The back of each rover motor is open to mud and grit, and its terminals are live. Please cover it; 1,500 a year.

Datum: the rear edge of the steel ring round the motor, 38 mm across. Behind it the can is 35.8 mm in diameter up to 17.5 mm, with two cooling slots centred at 8.5. A 33 mm round terminal board sits at 20.1 to 21.7, and its wires and cable tie reach 25. Two 2.3 mm wires leave side by side, square to the axis, at 23, on one side only. At full droop the same motor on the other side comes toward this one; they'd meet 33.4 mm from the datum.

It goes on by hand after soldering and must come off again for repair. A 2.5 mm cable tie, centred 2 mm from the datum, then holds the wires against the outside of the cover. Stones will hit it.

It must grip, seal and take knocks without any fixings, so it is a soft cup in TPE. The bore is 35.0 mm on a 35.8 mm can: a stretch of 2.3% holds it and still lets a hand pull it off, once the tie round it and the wires is cut. It butts against the steel ring and covers the slots. That keeps grit out of the slots but costs the motor its cooling air, so its temperature needs a test.

The side wall is 1.7 mm and the end 1.4. The inside is 26.9 mm deep at the middle, clear of the wires and tie at 25. Outside it ends at 28.7 with its small pip, which leaves over 9 mm between two caps at full droop. From 19 mm it draws in to a flat cone.

The wires leave through an 8 mm wide window at the end's corner, starting at 20.3 mm. Cavity and core shut on each other there, so it needs no slide. Left open, it would let in splashes, mud and grit: the two wires fill only about 5 of the 8 mm, and the live terminals are just inside. So once the cap is on and the wires are tied, the window is filled round them with butyl sealing putty, flush with the outside. It is pressed down onto the terminal board, which backs it against stones, and is picked out again before the cap comes off for repair. It also shuts off the last way for air, so the temperature test is run with the putty in. Silicone sealant won't do: its vapour, shut in with the motor's brushes, soon wears them out.

The model, in build123d:

```python
"""Motor cap."""

from build123d import *

FLUX_TO = 68.5
CAP_D, CAP_BORE, CAP_TO, CAP_WALL = 38.4, 35.0, 96.8, 1.4
CAP_SHOULDER, CAP_TAPER, CAP_CROWN, CAP_R, PIP_D, PIP_H = 19.0, 2.4, 2.0, 3.5, 3.0, 0.4
WINDOW_W, WINDOW_FROM, WINDOW_H = 8.0, 12.0, 8.0  # for the leads; filled round them with butyl putty once they are tied
UP = (Align.CENTER, Align.CENTER, Align.MIN)


def cap_body(diameter, height):
    """Straight over the can, then drawn in to a flat cone."""
    corner = (diameter / 2 - CAP_TAPER * (height - CAP_SHOULDER) / (CAP_TO - FLUX_TO - CAP_SHOULDER), height - CAP_CROWN)
    with BuildPart() as body:
        with BuildSketch(Plane.XZ) as section:
            Polygon((0, 0), (diameter / 2, 0), (diameter / 2, CAP_SHOULDER), corner, (PIP_D, height), (0, height), align=None)
            fillet(section.vertices().sort_by_distance((diameter / 2, CAP_SHOULDER))[0], 3 * CAP_R)
            fillet(section.vertices().sort_by_distance(corner)[0], CAP_R)
        revolve(axis=Axis.Z)
    return body.part


def cap_room():
    return cap_body(CAP_BORE, CAP_TO - FLUX_TO - CAP_WALL)


def cap_window():
    with BuildPart() as window:
        with BuildSketch(Plane.XY.offset(CAP_TO - FLUX_TO - WINDOW_H)), Locations((0, WINDOW_FROM + CAP_D / 4)):
            RectangleRounded(WINDOW_W, CAP_D / 2, 1.5)
        extrude(amount=WINDOW_H + 1)
    return window.part


with BuildPart() as cap:
    add(cap_body(CAP_D, CAP_TO - FLUX_TO))
    with Locations((0, 0, CAP_TO - FLUX_TO)):
        Cone(PIP_D / 2, PIP_D / 4, PIP_H, align=UP)
    add(cap_room(), mode=Mode.SUBTRACT)
    add(cap_window(), mode=Mode.SUBTRACT)

result = cap.part
```
